At the hip of a powered exoskeleton an aluminium hub, 16 mm thick with an 18 mm bore, swings through 120 degrees between two ball bearings of 15 × 35 × 11 mm, and this axle joins them. From the hub's middle plane, the bearings' near faces lie 8.5 mm to each side, and at one end a magnet of 6 × 2.5 mm must finish flush at 19.5 mm, facing an angle sensor whose field must not be disturbed. The drive and the suit's weight load the hub with about 2.3 kN, and one-legged stance adds 62 N m sideways; 80 axles are needed a year.

Strength settles little here. The bearings' middles are 28 mm apart, so one of them takes up to 1.15 + 62 / 28 = 3.4 kN. At 5.5 mm from its shoulder, that bends the 15 mm journal with 56 MPa. The bearings set the diameter, and the sensor sets the material: 303 stainless is almost non-magnetic, so it doesn't draw the magnet's field away.

The seat is 18.03 mm, a press of 0.03 in the hub. A collar of 19.5 mm, only 0.5 thick, stops the axle against one face of the hub and spaces the bearing there. At the other end the seat runs 0.5 mm past the hub and does the same. Both journals are 15.01 mm, turned with the seat in one chucking so that all three run true.

The magnet is glued into a 6.05 mm pocket, 2.5 deep. Threads and rings aren't needed, since the bearings' surroundings hold the axle endways.

CAD program (build123d, mm):

```python
"""Hip axle."""

from build123d import *

LEAD = 0.4  # lead-in of bores and shaft ends
HUB_T = 16
HUB_PLAY = 0.5
HIP = {"name": "Hip", "bore": 15, "od": 35, "width": 11, "recess": 31, "boss": 39, "length": 17.5, "flange": 72, "screws": 28, "stop": 26, "pin": 8, "seat": 18}  # bearing 6202
MAGNET_D = 6
MAGNET_H = 2.5
MAGNET_UNDER = 6.5


def half_section(*points):
    """The half section (radius, z) of a round piece, ready to revolve about z."""
    return Face(Wire.make_polygon([(r, 0, z) for r, z in points]))


def housing_top(size):
    """The outer face of the bearing's housing, from the hub's middle plane."""
    return HUB_T / 2 + HUB_PLAY + size["length"]


size = HIP

journal, seat, shoulder, c = size["bore"] / 2 + 0.005, size["seat"] / 2 + 0.015, HUB_T / 2 + HUB_PLAY, LEAD
end, tip, pocket = shoulder + size["width"], housing_top(size) - MAGNET_UNDER, MAGNET_D / 2 + 0.025
with BuildPart() as axle:
    revolve(half_section((0, -end), (journal - c, -end), (journal, c - end), (journal, -shoulder), (seat - c, -shoulder), (seat, c - shoulder), (seat, HUB_T / 2),
                         (seat + 0.75, HUB_T / 2), (seat + 0.75, shoulder), (journal, shoulder), (journal, tip - c), (journal - c, tip),
                         (pocket, tip), (pocket, tip - MAGNET_H), (0, tip - MAGNET_H)), Axis.Z)

result = axle.part
```
